Where a drone's level brace meets a leaning leg, two opposite halves grip both tubes. This is one half. Datum: the point where the tubes' axes meet.

- Leg: 18 mm tube, passing through. Brace: 16 mm tube, ending 15 from the datum. The angle between the brace and the upper part of the leg is 67 degrees.
- Each tube has an M3 cross-hole square to the plane of both axes: the leg's at the datum, the brace's at 26. The bolts take 7 mm washers.
- The half must go on from the side, with the leg's ends already fitted.
- In a hard landing the brace presses down with up to 410 N and pulls away from the leg with about 160 N.
- Mud and pesticide; 1,200 a year.

Since it goes on from the side, the half is an open trough for each tube. That also keeps the moulding simple, because neither tube needs a closed bore. PA6-GF30 is stiff enough and doesn't corrode.

The troughs have the tubes' own diameters, 18 and 16, and the half stops 0.5 mm short of the middle plane. Two halves leave a 1 mm gap, so the bolts squeeze the tubes before the halves can meet.

Walls are 2.5 mm. The branch is 37 long and holds 22 mm of brace, so 410 N presses with 410 / (16 x 22) = 1.2 MPa. Along the leg it reaches 34 up and 16 down from the bolt. The bolts go through the tubes as well, so the 160 N pull doesn't rely on grip alone. Each has a flat pad for its washer, 12.2 from the middle plane. The outer ends are bevelled by 1 mm.

CAD program (CadQuery, mm):

```python
"""Right brace clamp. The leg runs along z, so the branch rises at 23 degrees; it lies level once the leg leans."""

from math import cos, radians, sin
import cadquery as cq

M3_CLOSE = 3.2
CLAMP_GAP = 1
GEAR_D = 18
BRACE_D = 16
SPLAY = 23
TEE_D = 24
BRACE_TEE_LOW = 16
BRACE_TEE_HIGH = 34
BRANCH_D = 21
BRANCH_L = 37
BRACE_BOLT = 26
END_BEVEL = 1
GEAR_GRIP, GEAR_PAD_D = 24.4, 7.5  # over the flat pads under the washers of each cross bolt


def turned(points):
    """The solid of a half section (radius, z) about z."""
    return cq.Workplane("XZ").polyline(points).close().revolve(360, (0, 0), (0, 1))


def along_branch(body):
    """Lean a body from the z axis onto the branch."""
    return body.rotate((0, 0, 0), (0, 1, 0), SPLAY - 90)


# The cross bolts, as (x, z)
bolts = [(0, 0), (-BRACE_BOLT * cos(radians(SPLAY)), BRACE_BOLT * sin(radians(SPLAY)))]

leg, branch = (TEE_D - 1) / 2, BRANCH_D / 2
half = turned([(0, -BRACE_TEE_LOW), (GEAR_D / 2, -BRACE_TEE_LOW), (leg, END_BEVEL - BRACE_TEE_LOW), (leg, BRACE_TEE_HIGH - END_BEVEL), (GEAR_D / 2, BRACE_TEE_HIGH), (0, BRACE_TEE_HIGH)])

# The flat seats of the cross bolts
pad = cq.Solid.makeCone(GEAR_PAD_D / 2 + 1, GEAR_PAD_D / 2, GEAR_GRIP / 2)
half = half.union(cq.Workplane("XZ").pushPoints(bolts).eachpoint(pad, useLocalCoordinates=True, combine=False))

half = half.union(along_branch(turned([(0, 0), (branch, 0), (branch, BRANCH_L - END_BEVEL), (BRACE_D / 2, BRANCH_L), (0, BRANCH_L)])))

# Bores for the brace, the leg and the bolts
half = half.cut(along_branch(cq.Workplane("XY").circle(BRACE_D / 2).extrude(2 * BRANCH_L)))
half = half.cut(cq.Workplane("XY").circle(GEAR_D / 2).extrude(2 * BRACE_TEE_HIGH, both=True))
half = half.cut(cq.Workplane("XZ").pushPoints(bolts).circle(M3_CLOSE / 2).extrude(GEAR_GRIP, both=True))

# Keep the right half, clear of the clamp gap
other_half = cq.Workplane("XY").box(4 * BRANCH_L, 2 * TEE_D, 4 * BRANCH_L, centered=(True, False, True))
half = half.cut(other_half.translate((0, -CLAMP_GAP / 2, 0)))

result = half
```
